Behind the palm of a fruit-picking hand is a wet chamber that needs a cover. The cover is also what small fruit is pressed against, with up to 35 N.

Datum: the centre of the skin's window, seen from outside, x right, y up, z outward from the metal face.

- Metal face from y = -0.5 to 9.5, with M2.5 threads at (±14, 4).
- Chamber opening below it: x = ±20, down to its floor at y = -6; metal again below that.
- A soft skin lies round this, 1.25 mm thick, with a 41.4 x 13.4 window. It wants about 20% squeeze. The recess over it is 47.4 x 19.4.
- Force sensor 20 x 15 x 0.3 at the centre; its solder tabs run out to (-14.5, -2.3), where a 0.8 mm lead goes inward. A 2 mm soft pad is glued on top; it can have holes where you need them.

Water must run out of the chamber by itself. The cover comes off for each service. 120 a year.

The squeeze on the skin shouldn't depend on how hard the screws are turned. So the hatch has a boss, 41 x 13 mm and 1.0 mm high, that lands metal to metal. Its rim then holds the 1.25 mm skin at 1.0 mm, which is 20%.

It is milled from 6061-T6: outline, boss and holes from the inside, then turned over for the face and the sensor's bed, and anodised. The plate is 47 x 19 mm with 4 mm corners, 2.5 mm thick over the boss and 1.5 at the rim.

- **Sensor:** a bed of 21.4 x 16.4 x 0.3 mm lays the film flush. A slot 3 mm wide and 1 mm deep takes the tabs, and a 1.6 mm hole the lead. That hole opens into the wet chamber, so the slot is filled with neutral-cure silicone sealant round the tabs as the pad is glued on.
- **Drains:** two 3 mm holes at (±18, -4.5). Their lower edges are at y = -6, level with the chamber's floor, so no puddle stays.
- **Screws:** 2.9 mm holes with seats sunk by 0.5 mm, which keeps button heads 1.1 mm below the pad's surface.

The model, in CadQuery:

```python
"""Hatch. Its boss lies on z = 0, and its outside looks toward +z."""

import cadquery as cq

CLEAR = {2: 2.2, 2.5: 2.9, 3: 3.4}  # clearance holes of metric screws
FILM = 0.3
LEAD_HOLE = 1.6
BRACKET_Z = 107
BRACKET_T = 9
DECK_T = 10
DECK_Z = BRACKET_Z + BRACKET_T
DECK_TOP = DECK_Z + DECK_T
HATCH_W = 47
HATCH_H = DECK_TOP - BRACKET_Z
HATCH_T = 2.5
HATCH_RIM = 3
HATCH_BOSS = 1
HATCH_CORNER = 4
HATCH_SCREWS, HATCH_HEAD_D, HATCH_HEAD_DEPTH = [(-14, 4), (14, 4)], 5.2, 0.5
DRAINS = [(-18, -4.5), (18, -4.5)]
DRAIN_D = 3
PALM_SENSOR_W, PALM_SENSOR_H, SENSOR_ROOM, TAB_ROOM_W, TAB_ROOM_DEPTH = 20, 15, 0.7, 3, 1  # small fruit is pressed against the sensor, through the pad
HATCH_LEAD = (-14.5, -2.3)


def hatch_outline(more=0):
    return (
        cq.Sketch()
        .rect(HATCH_W + 2 * more, HATCH_H + 2 * more)
        .vertices()
        .fillet(HATCH_CORNER + more)
    )


def sensor_bed():
    return (
        cq.Sketch()
        .rect(PALM_SENSOR_W + 2 * SENSOR_ROOM, PALM_SENSOR_H + 2 * SENSOR_ROOM)
        .vertices()
        .fillet(3 * SENSOR_ROOM)
    )


x, y = HATCH_LEAD
hatch = (
    cq.Workplane("XY")
    .placeSketch(hatch_outline(-HATCH_RIM))
    .extrude(HATCH_BOSS)
    .faces(">Z")
    .workplane()
    .placeSketch(hatch_outline())
    .extrude(HATCH_T - HATCH_BOSS)
    .faces(">Z")
    .workplane()
    .placeSketch(sensor_bed())
    .cutBlind(-FILM)
    .pushPoints([((x - PALM_SENSOR_W / 2) / 2, y)])
    .slot2D(-x - PALM_SENSOR_W / 2 + TAB_ROOM_W, TAB_ROOM_W)
    .cutBlind(-TAB_ROOM_DEPTH)
    .pushPoints(HATCH_SCREWS)
    .cboreHole(CLEAR[2.5], HATCH_HEAD_D, HATCH_HEAD_DEPTH)
    .pushPoints(DRAINS)
    .hole(DRAIN_D)
    .pushPoints([HATCH_LEAD])
    .hole(LEAD_HOLE)
)

result = hatch
```
